A pipette's piston hangs below the setting spindle and follows it up and down. The head links piston, spindle and return spring.
- Spindle foot (datum): a flat end 6.6 mm across, 5 mm across two flats, with a central socket 3 mm wide and 4 deep. It turns when a volume is set; the piston need not.
- Piston: a 4.13 mm steel rod, knurled at its top, whose end lies 1 mm below the datum. The head must pull it up against 4 N of seal drag.
- Return spring: 6.5 outside, 0.6 wire, pushing up from 5 mm below the datum with 6 to 10 N.
- The surrounding bore is 6.9 mm at its narrowest.
- Clean, lightly greased surroundings; 50,000 a year.

Since the spindle turns and the piston need not, the joint between them is left loose: the spring keeps the faces together, and a pin only centres them. The pin is 2.8 mm across and 2.8 long, with a tapered end to find the socket.

The body is 6.6 mm across and 5 mm high. Its lower face is wide enough for the whole spring wire, which lies between 5.3 and 6.5 mm across. A blind hole 4 mm deep takes the rod with 0.08 mm of interference, a hoop strain of about 2 %. The wall round it is 1.3 mm and the floor 1 mm.

Acetal bears that strain and slips easily on the spindle's steel. The part is a simple moulding with 1° of draft outside, drawn along its axis, and is pressed onto the rod.

The model, in CadQuery:

```python
"""Piston head. z = 0 is its lower face, 5 mm below the spindle's foot; z points up."""

from math import pi, radians, sqrt, tan
import cadquery as cq

DRAFT = 0.5
PER_TURN = 10
LEAD = 0.75
CUSHION = 1.005                              # the liquid's weight stretches the air, so the piston sweeps a little more
PISTON_D = round(sqrt(4 * PER_TURN * CUSHION / (pi * LEAD)), 2)
SHANK_D = 6.6
SOCKET_D = 3
HEAD_H = 5
HEAD_GRIP = 4
HEAD_TIGHT = 0.08


def lean(length, angle=DRAFT):
    return length * tan(radians(angle))


r, pin = SHANK_D / 2, SOCKET_D / 2 - 0.1
part = (
    cq.Workplane("XZ")
    .polyline([
        (0, 0),
        (r, 0),
        (r - lean(HEAD_H, 1), HEAD_H),
        (pin, HEAD_H),
        (pin, HEAD_H + 2),
        (pin - 0.5, HEAD_H + 2.8),
        (0, HEAD_H + 2.8),
    ])
    .close()
    .revolve(360, (0, 0, 0), (0, 1, 0))
    .cut(cq.Workplane("XY").circle((PISTON_D - HEAD_TIGHT) / 2).extrude(HEAD_GRIP))
)

result = part
```
